A drone's spray pump hangs under the rear corner of its plastic tank. The datum is the top of the pump's flange, at the middle of its width; x runs along the pump.

- Pump: 0.39 kg. The flange reaches from x = -11 to 7 and is 58 mm wide, with M3 threads at x = -6 and 2, y = ±22. From x = 7 on, the pump's head stands up to 4 mm above the datum.
- Tank: two M3 threads in a vertical face that looks outward at 45 degrees between +x and +y. They lie above x = -15.6, y = 34.5, at heights of 26 and 40.
- The tank's underside slopes down toward -x; at x = -25 it is 6 mm above the datum.
- Loads: 5 g at full thrust with the tank empty, and the pump's constant shaking.
- Spray liquid and rinse water.
- 1,200 a year, without a forming tool of its own.

One face is level and the other upright, so a single bent sheet joins them. It is cut by laser and folded once on a standard press brake. Sheet of 3 mm fits under the tank. 5052-H32 takes an inside radius of 4 mm, where a hard 6061-T6 sheet might crack, and it resists the liquid.

The sole covers the pump's flange, all but the last 0.5 mm before the head. From it a lobe runs under the tank's corner to the bend, and a tongue 14 mm wide rises 46 mm to reach both screws. A slot 4 mm wide separates the bend from the nearest pump screw, so that the flat sole isn't drawn into the fold; its end is round, because the pump's shaking would start a crack in a sharp corner.

The sole ends at x = 6.5. At x = 7 it would have no gap to the pump's head, and a blank cut slightly long might not seat. Of the 0.5 mm, the screws' play in their 3.4 mm holes can take 0.2 mm; 0.3 mm is left for the tolerances of blank and pump.

I estimate 14 MPa for each g, so about 70 MPa at full thrust with the tank empty; the sheet yields at about 160 MPa. Fatigue from the shaking is still to be tested.

CAD program (CadQuery, mm):

```python
"""Pump hanger."""

import math

import cadquery as cq

CLEAR = {3: 3.4, 4: 4.5, 5: 5.5}    # ISO 273 clearance holes
REAR_CORNER = ((173, 131), (131, 173))
BOSS_M3 = (3, 8, 12, 2, 8.5)
PUMP_AT = (166, 122, 222)
PUMP_FLANGE, PUMP_FLANGE_X = (58, 44, 6), (-11, 7)      # width, height, corner
PUMP_SCREWS = [(x, y) for x in (-6, 2) for y in (-22, 22)]
HANGER_T, HANGER_BEND_R, HANGER_W, HANGER_RISE, HANGER_CORNER = 3, 4, 14, 46, 2
HANGER_RELIEF = 4                   # a round-ended slot between the bend and the nearest pump screw
HANGER_GAP = 0.5                    # between the sole's edge and the pump's head
HANGER_TURN, HANGER_ALONG, HANGER_SCREWS = 45, 34, (26, 40)      # the corner's direction, the tongue's place along it, and its screws' heights

TONGUE = (
    cq.Location((REAR_CORNER[0][0] - PUMP_AT[0], REAR_CORNER[0][1] - PUMP_AT[1], 0), (0, 0, 1), HANGER_TURN)
    * cq.Location((BOSS_M3[3], HANGER_ALONG, 0))
)


def plan(points):
    """Points of the tongue's frame, seen from above in the pump's frame."""
    return [(TONGUE * cq.Location((x, y, 0))).toTuple()[0][:2] for x, y in points]


def hanger_sole():
    """The pump's flange, and a lobe that runs under the tank's corner to the tongue's bend."""
    (start, end), half = PUMP_FLANGE_X, PUMP_FLANGE[0] / 2
    flange = (
        cq.Workplane("XY", origin=(start, 0, 0))
        .box(end - HANGER_GAP - start, 2 * half, HANGER_T, centered=(False, True, False))
        .edges("|Z").fillet(HANGER_CORNER)
    )
    near, far, knee = plan([
        (-HANGER_BEND_R, -HANGER_W / 2 - HANGER_RELIEF),
        (-HANGER_BEND_R, HANGER_W / 2),
        (-HANGER_BEND_R - HANGER_T, HANGER_W / 2),
    ])
    lobe = (
        cq.Workplane("XY")
        .polyline([
            (start + HANGER_CORNER, half - HANGER_W), near, far, knee,
            (knee[0], half - HANGER_W), (start, half - 2 * HANGER_W),
        ])
        .close()
        .extrude(HANGER_T)
    )
    # relief beside the bend
    relief = (
        cq.Workplane(cq.Plane(TONGUE))
        .center(-HANGER_BEND_R + (HANGER_W - HANGER_RELIEF / 2) / 2, -(HANGER_W + HANGER_RELIEF) / 2)
        .slot2D(HANGER_W + HANGER_RELIEF / 2, HANGER_RELIEF)
        .extrude(HANGER_T)
    )
    screws = cq.Workplane("XY").pushPoints(PUMP_SCREWS).circle(CLEAR[3] / 2).extrude(HANGER_T)
    return flange.union(lobe).cut(relief).cut(screws)


def hanger_tongue():
    """The bend and the upright tongue with its screw holes."""
    outer = HANGER_BEND_R + HANGER_T
    c = math.sqrt(0.5)
    tongue = (
        cq.Workplane("XZ")
        .moveTo(-HANGER_BEND_R, 0)
        .threePointArc((-HANGER_BEND_R + outer * c, outer - outer * c), (HANGER_T, outer))
        .lineTo(HANGER_T, HANGER_RISE)
        .lineTo(0, HANGER_RISE)
        .lineTo(0, outer)
        .threePointArc(
            (-HANGER_BEND_R + HANGER_BEND_R * c, outer - HANGER_BEND_R * c),
            (-HANGER_BEND_R, HANGER_T),
        )
        .close()
        .extrude(HANGER_W / 2, both=True)
        .faces(">Z").edges("|X").fillet(HANGER_CORNER)
    )
    eyes = (
        cq.Workplane("YZ")
        .pushPoints([(0, z) for z in HANGER_SCREWS])
        .circle(CLEAR[3] / 2)
        .extrude(HANGER_T)
    )
    return cq.Workplane(obj=tongue.cut(eyes).val().moved(TONGUE))


result = hanger_sole().union(hanger_tongue())
```
